Where a motor coil turns round the front end of its tooth, the wire must be kept off the iron and given a smooth bed. Design that bed.

Datum: the tooth's end face is z = 0, and x is the distance from the motor's axis along the tooth.
- The tooth is 6 mm wide; the next ones stand 30 degrees to each side.
- The coil: 42 turns of 0.8 mm enamelled wire between x = 19.2 and 31. At its inner end it is 1.7 mm thick.
- The wire is self-bonding. The coil is wound over the bed on a mandrel and baked, then slid onto the tooth from outside with the bed in it; this takes 0.1 mm of play between bed and end face.
- Film 0.19 mm thick lines the tooth's sides, 0.04 mm off the iron, and stands 2.2 mm past the end face inside the coil.
- The stator's bore is 35.5 mm; a bearing 35 mm across must pass it.
- The finished tooth is pushed endwise through a ring whose flats lie at x = 31.4.
- 200 V winding, tested at 1500 V; hot in service; flame-retardant.
- 240,000 a year.

Glass-filled PBT of the V0 grade insulates, resists heat and stays stiff under winding tension. At 240,000 a year it is injection-moulded.

The bed is 3 mm high and stands 0.1 mm off the end face: the film takes 2.1 mm of its height, and the rest lets the wire bend round the corner above the film's edge. Its top edges are rounded 0.8 mm. At 6.08 mm wide it ends where the film begins.

A cheek at the inner end stops turns from sliding into the bore. It is 5.2 mm high, 0.5 mm above the coil there, and starts at x = 17.95, outside the 17.75 mm bore radius. At 9 mm wide it leaves a gap to its neighbours.

The outer end needs no cheek, as baking bonds the turns to each other before they leave the mandrel. It stops at x = 31.3, so the part passes through the ring. A pocket 1.8 mm deep in the underside leaves walls of 1.2 mm, so that the bed does not sink as it cools.

The model, in CadQuery:

```python
"""Insulator. At the front of a tooth; it passes through the ring.

z = 0 is its underside, 0.1 mm off the tooth's end face; z points away from the tooth.
"""

import cadquery as cq

PLASTIC_DRAFT = 1
TOOTH_W = 6
TOOTH_FROM = 19
TOOTH_TO = 31.4
LINER_PLAY = 0.04
SADDLE_H, SADDLE_R, SADDLE_PLAY, SADDLE_WALL = 3, 0.8, 0.1, 1.2
CHEEK_T, CHEEK_W, CHEEK_H = 1.05, 9, 5.2
end = TOOTH_TO - SADDLE_PLAY

start, width = TOOTH_FROM - CHEEK_T / 2, TOOTH_W + 2 * LINER_PLAY
bed = (
    cq.Workplane("XY", origin=(start, 0, 0))
    .box(end - start, width, SADDLE_H, centered=(False, True, False))
    .edges("|X and >Z")
    .fillet(SADDLE_R)
)
cheek = (
    cq.Workplane("XY", origin=(start, 0, 0))
    .rect(CHEEK_T, CHEEK_W)
    .extrude(CHEEK_H, taper=PLASTIC_DRAFT)
)

pocket_from, pocket_to = TOOTH_FROM + SADDLE_PLAY, end - SADDLE_WALL
section = (
    cq.Sketch()
    .rect(pocket_to - pocket_from, width - 2 * SADDLE_WALL)
    .vertices()
    .fillet(SADDLE_R)
)
pocket = (
    cq.Workplane("XY", origin=((pocket_from + pocket_to) / 2, 0, 0))
    .placeSketch(section)
    .extrude(SADDLE_H - SADDLE_WALL, taper=PLASTIC_DRAFT)
)

result = bed.union(cheek).cut(pocket)
```
